A robot's torso turns on one thin bearing above its base. This part holds the bearing's still outer ring on the base's top deck.
- Bearing: four-point, 50 x 66 x 8 mm. The outer ring's own bore is 60.4 mm.
- The bearing's underside sits 3 mm above the deck, on the axis of a 58.5 mm hole in it.
- A ring of 54.5 mm diameter turns just below the bearing and must run free.
- Four M3 nuts in the deck lie on a 76 mm circle, at 45° to the axes. The same screws hold a flat retaining ring on top.
- Load: 30 N down, with 3.3 N m of tilt when the robot is pushed almost over.
- The base's shell is lowered over it through a 96 mm opening.
- Ten a year.

The bearing is thin and takes the shape of its seat, so roundness matters more than strength here. I turn the housing from 6061-T6 and bore the seat and its shoulder in one holding, which keeps them square.

The seat is 66 H7 and 7.9 mm deep. The bearing therefore stands 0.1 mm proud, and the retaining ring clamps it instead of the housing's rim. Below it a 3 mm floor sets the height over the deck. The floor's bore is 61.5 mm: it supports the outer ring on a 2.25 mm shoulder and leaves 3.5 mm round the turning ring.

The outside is 86 mm, so the shell passes with 5 mm to spare. The 3.4 mm screw holes then have 3.3 mm of metal on either side. A tilt of 3.3 N m across 66 mm is only about 50 N, which the four screws carry easily.

CAD program (OpenSCAD, mm):

```openscad
// Waist housing.

$fn = 192;

CLEAR_M3 = 3.4;
LEAD_IN = 0.5;
WAIST_BEARING = [50, 66, 8];  // thin section four-point bearing
HOUSING_OUTER = 86;
HOUSING_SHOULDER = 61.5;
HOUSING_FLOOR = 3;
HOUSING_PCD = 76;
RING_PROUD = 0.1;  // a ring stands above its seat, so that the retainer or clamp grips it
eps = 0.01;

seat = WAIST_BEARING[1];
width = WAIST_BEARING[2];
height = HOUSING_FLOOR + width - RING_PROUD;

module bolt_circle(pcd, count = 4, start = 45) {
    for (k = [0 : count - 1])
        rotate([0, 0, start + 360 * k / count])
            translate([pcd / 2, 0, 0])
                children();
}

module ring() {
    rotate_extrude()
        polygon([
            [HOUSING_SHOULDER / 2 + LEAD_IN, 0],
            [HOUSING_OUTER / 2 - LEAD_IN, 0],
            [HOUSING_OUTER / 2, LEAD_IN],
            [HOUSING_OUTER / 2, height - LEAD_IN],
            [HOUSING_OUTER / 2 - LEAD_IN, height],
            [seat / 2 + LEAD_IN, height],
            [seat / 2, height - LEAD_IN],  // H7 seat
            [seat / 2, HOUSING_FLOOR],
            [HOUSING_SHOULDER / 2, HOUSING_FLOOR],
            [HOUSING_SHOULDER / 2, LEAD_IN],
        ]);
}

difference() {
    ring();
    bolt_circle(HOUSING_PCD)
        translate([0, 0, -eps])
            cylinder(d = CLEAR_M3, h = height + 2 * eps);
}
```
